- Carries a driven wheel's axle and its gearmotor on the side of a robot's frame. 80 a year.
- Datum: the frame's outer face, distances outward along the axle.
- Frame: 63 hole on the axis, four M6 threads on a 78 × 70 rectangle, two 4.2 locating holes at (42, 21) and (−42, −21).
- Gearhead: mounting face at 35, pilot 50 × 3, four M5 screws on a 70 circle, flange 79 across its corners. It comes in from the frame's side.
- Axle: runs in two 25 × 52 × 15 bearings and a 35 × 52 × 7 seal. A 62 flange on it turns from 144 outward. A loose spacer, 51.8 outside and 53 long, stands between the bearings' outer rings.
- Wheel's middle at 129: 300 N down, and 240 N sideways at the ground, 165 below the axis. Drive torque up to 70 N m.
- Wet soil and spray.

The wheel's load must reach the frame without passing through the gearhead, so the bearings stand as far apart as the length allows: seats start at 47 and 115 mm, which puts their middles 68 mm apart.

The housing is turned from 6061. Bearings and seal share one 52.01 mm bore, made in one chucking, so both seats have the same axis. The outer rings don't turn, so they can push in by hand. The bore has no step at 115 mm: the rings are held between the shoulder at 47 mm and a circlip in the groove at 130 mm, with the 53 mm spacer between them. The mouth ends at 143 mm, 1 mm before the turning flange.

On the frame's side an 82 mm bell clears the gearhead's flange, and a 50 mm recess centres it. The bell is 92 mm outside. Wheel and side load together bend it with 78 N m, under 3 MPa; the slimmer nose sees under 4 MPa.

The flange is 10 mm thick and milled to 94 mm square. Two 4 mm dowels locate it, and four 6.6 mm holes take the screws.

The model, in build123d:

```python
"""Axle housing."""

import math
from build123d import *

CLEAR = {3: 3.4, 4: 4.5, 5: 5.5, 6: 6.6, 8: 8.2}  # holes for screws
PITCH = {3: 0.5, 4: 0.7, 5: 0.8, 6: 1, 8: 1.25}
LEAD, GRIP = 0.5, 0.02  # lead-in chamfer; a dowel's seat is this much under its size
FLANGE_D, FLANGE_SQUARE, FLANGE_T, HOUSING_SCREWS = 119, 94, 10, (78, 70)
FLANGE_DOWEL, FLANGE_DOWEL_AT, FLANGE_DOWEL_DEEP = (4, 10), (42, 21), 7.5
BELL_D, BELL_BORE, BELL_L, CONE_END, NOSE_D, HOUSING_L = 92, 82, 51, 64, 66, 143
GEAR_FACE = 35
GEAR_PILOT = 50
GEAR_PCD = 70
GEAR_TAP, PILOT_L, WEB_BORE = 10.5, 4, 44
BEARING_D = 52
BEARING_W = 15
INNER_SEAT = 47
OUTER_SEAT = 115
BORE_GROOVE = (55, 2.15)
SEAT_D = BEARING_D + 0.01
Z = Vector(0, 0, 1)
UP = (Align.CENTER, Align.CENTER, Align.MIN)
CUT, SIDES = Mode.SUBTRACT, (1, -1)


def outline(*points):
    """A polygon; a third number rounds that corner."""
    with BuildSketch() as sketch:
        with BuildLine():
            Polyline(*[p[:2] for p in points], close=True)
        make_face()
        for p in points:
            if len(p) > 2:
                fillet(sketch.vertices().sort_by_distance((p[0], p[1], 0))[0], p[2])
    face = sketch.face()
    return face if face.normal_at().Z > 0 else -face


def section(*points):
    """A half section (radius, z), ready to revolve about z."""
    return Plane.XZ * outline(*points)


FLANGE_DOWELS = [(s * FLANGE_DOWEL_AT[0], s * FLANGE_DOWEL_AT[1]) for s in SIDES]


def corners(size, centre=(0, 0)):
    return [(centre[0] + a * size[0] / 2, centre[1] + b * size[1] / 2) for a in SIDES for b in SIDES]


def ring_of(d, count, start=0):
    return [(d / 2 * math.cos(math.radians(a)), d / 2 * math.sin(math.radians(a))) for a in (start + 360 * i / count for i in range(count))]


HOUSING_OUTSIDE = [(NOSE_D / 2 - 1, HOUSING_L), (NOSE_D / 2, HOUSING_L - 1), (NOSE_D / 2, CONE_END), (BELL_D / 2, BELL_L), (BELL_D / 2, FLANGE_T), (FLANGE_D / 2, FLANGE_T), (FLANGE_D / 2, 0)]
HOUSING_BELL = [(BELL_BORE / 2 + 1, 0), (BELL_BORE / 2, 1), (BELL_BORE / 2, GEAR_FACE), (GEAR_PILOT / 2 + LEAD, GEAR_FACE), (GEAR_PILOT / 2, GEAR_FACE + LEAD), (GEAR_PILOT / 2, GEAR_FACE + PILOT_L), (WEB_BORE / 2, GEAR_FACE + PILOT_L)]
HOUSING_SEAT = [(BEARING_D / 2 + 1, HOUSING_L), (SEAT_D / 2, HOUSING_L - 1), (SEAT_D / 2, INNER_SEAT), (WEB_BORE / 2, INNER_SEAT)]
FLANGE_DOWEL_SEAT, FLANGE_DOWEL_DRILL = FLANGE_DOWEL[0] - GRIP, FLANGE_DOWEL[0] - 0.2

with BuildPart() as housing:
    revolve(section(*HOUSING_OUTSIDE, *HOUSING_BELL, *reversed(HOUSING_SEAT)), Axis.Z)
    with Locations((0, 0, OUTER_SEAT + BEARING_W)):
        Cylinder(BORE_GROOVE[0] / 2, BORE_GROOVE[1], align=UP, mode=CUT)
    Box(FLANGE_SQUARE, FLANGE_SQUARE, HOUSING_L, align=UP, mode=Mode.INTERSECT)
    with Locations(*corners(HOUSING_SCREWS)):
        Cylinder(CLEAR[6] / 2, FLANGE_T, align=UP, mode=CUT)
    with Locations(*[Plane((x, y, 0), z_dir=-Z) for x, y in FLANGE_DOWELS]):
        CounterSinkHole(FLANGE_DOWEL_SEAT / 2, FLANGE_DOWEL_SEAT / 2 + 0.3, FLANGE_DOWEL_DEEP - 1, 90)
        Hole(FLANGE_DOWEL_DRILL / 2, FLANGE_DOWEL_DEEP)
    with Locations(*[(x, y, GEAR_FACE) for x, y in ring_of(GEAR_PCD, 4, 45)]):
        Cylinder(5 / 2, GEAR_TAP, align=UP, mode=CUT)
        Cylinder((5 - PITCH[5]) / 2, GEAR_TAP + 2, align=UP, mode=CUT)

result = housing.part
```
